- Holds the fixed half of a quadcopter's battery plug, so that plugging in doesn't load its solder joints.
- Datum: centre of a post's foot on a deck plate; x points aft, z up.
- Post: hexagon, 5.5 mm across flats, 11 mm high. A cover plate closes the top at z = 11.
- Deck: 1.5 mm thick. Two edges, at 45 degrees to x, pass 4 mm from the post's centre and meet in a 4 mm radius about it. A battery slides by underneath, so nothing may reach below the deck.
- Plug: 10 wide, 5 high, 6 mm long. Mating face at x = 8, centre at y = -10, z = 8.5. Each side has a groove 1.3 wide and 0.7 deep, 4.5 mm behind the face. Wires leave forwards.
- A circuit board begins 5.6 mm ahead of the post.
- Force: 30 N along x, both ways.
- 20 a year, fitted without tools.

The 30 N acts 10 mm to one side of the post, so the holder must resist 300 N mm of turning as well as the push. A round bore can't do that on a hexagon post. Two lips therefore hang 1.4 mm down over the deck's edges. With a lever of about 6 mm, one lip takes some 50 N.

The bore is 6.6 mm, just over the post's corners, so the holder drops on from above. The plug drops into an open pocket beside it, with 0.15 mm of play per side, and the cover plate shuts both in.

A rib on each pocket wall enters the plug's groove by 0.55 mm. Over 5 mm of height the two ribs bear 30 / 5.5 = 5.5 MPa, which PA12 carries well.

Printing in nylon powder makes lips, pocket and ribs in one piece, with no supports under the overhanging cradle. The foot is cut off 4.8 mm ahead of the post to clear the circuit board.

CAD program (build123d, mm):

```python
"""Plug holder. It drops over the rear post, with x pointing aft. Lips on the deck's corner keep it from turning, ribs in the plug's grooves
take the push and pull of the pack's half, and the top plate shuts both in."""

import math
from build123d import *

POST_H = 11
DECK_CORNER_R = 4
PLUG_W = 10
PLUG_H = 5
PLUG_L = 6
PLUG_GROOVE_X, PLUG_GROOVE_W, PLUG_GROOVE_DEPTH = 4.5, 1.3, 0.7
PLUG_AT = (8, -10, POST_H - PLUG_H / 2)
HOLDER_PLAY, HOLDER_WALL, HOLDER_BORE, HOLDER_SPAN = 0.15, 1.8, 6.6, (-1.5, 6)
HOLDER_FOOT_W, HOLDER_FOOT_H, HOLDER_BACK, HOLDER_LIP, HOLDER_LEAD_IN = 12, 3, 4.8, 1.4, 0.3
UP = (Align.CENTER, Align.CENTER, Align.MIN)

(face, across, up), (back, front) = PLUG_AT, HOLDER_SPAN
pocket_w, floor = PLUG_W + 2 * HOLDER_PLAY, up - PLUG_H / 2
with BuildPart() as holder:
    with BuildSketch(Plane.XY.offset(-HOLDER_LIP)) as foot:
        Rectangle(HOLDER_FOOT_W, HOLDER_FOOT_W, rotation=45)
        fillet(foot.vertices().sort_by(Axis.X)[-1], HOLDER_FOOT_W / 2 - HOLDER_PLAY)
        split(bisect_by=Plane.YZ.offset(-HOLDER_BACK))
    extrude(amount=HOLDER_LIP + HOLDER_FOOT_H)
    with BuildSketch(Plane.YZ.offset(back)) as cradle:
        outer, inner, web = across - pocket_w / 2 - HOLDER_WALL, -HOLDER_BORE / 2, -HOLDER_FOOT_W / 2
        Polygon((inner, 0), (inner, POST_H), (outer, POST_H), (outer, floor - HOLDER_WALL), (across, floor - HOLDER_WALL), (web, 0), align=None)
        fillet(cradle.vertices().group_by(Axis.X)[0].sort_by(Axis.Y)[0], HOLDER_WALL)
    extrude(amount=front - back)
    with BuildSketch():  # the deck's corner
        with Locations((-DECK_CORNER_R * math.sqrt(2), 0)):
            RectangleRounded(4 * DECK_CORNER_R + 2 * HOLDER_PLAY, 4 * DECK_CORNER_R + 2 * HOLDER_PLAY, DECK_CORNER_R + HOLDER_PLAY, rotation=45)
    extrude(amount=-HOLDER_LIP, mode=Mode.SUBTRACT)
    Cylinder(HOLDER_BORE / 2, HOLDER_FOOT_H, align=UP, mode=Mode.SUBTRACT)
    Cone(HOLDER_BORE / 2 + HOLDER_LEAD_IN, HOLDER_BORE / 2, HOLDER_LEAD_IN, align=UP, mode=Mode.SUBTRACT)
    with BuildSketch(Plane.XY.offset(floor)):
        with Locations((face - PLUG_GROOVE_X, across)):
            Rectangle(4 * PLUG_L, pocket_w)
            with GridLocations(0, pocket_w, 1, 2):
                Rectangle(PLUG_GROOVE_W - 2 * HOLDER_PLAY, 2 * PLUG_GROOVE_DEPTH, mode=Mode.SUBTRACT)
    extrude(amount=PLUG_H, mode=Mode.SUBTRACT)
    mouth = holder.edges().group_by(Axis.Z)[-1].filter_by(Axis.X).filter_by(lambda e: abs(e.center().Y - across) < pocket_w / 2 + 0.01)
    chamfer(mouth, HOLDER_LEAD_IN)

result = holder.part
```
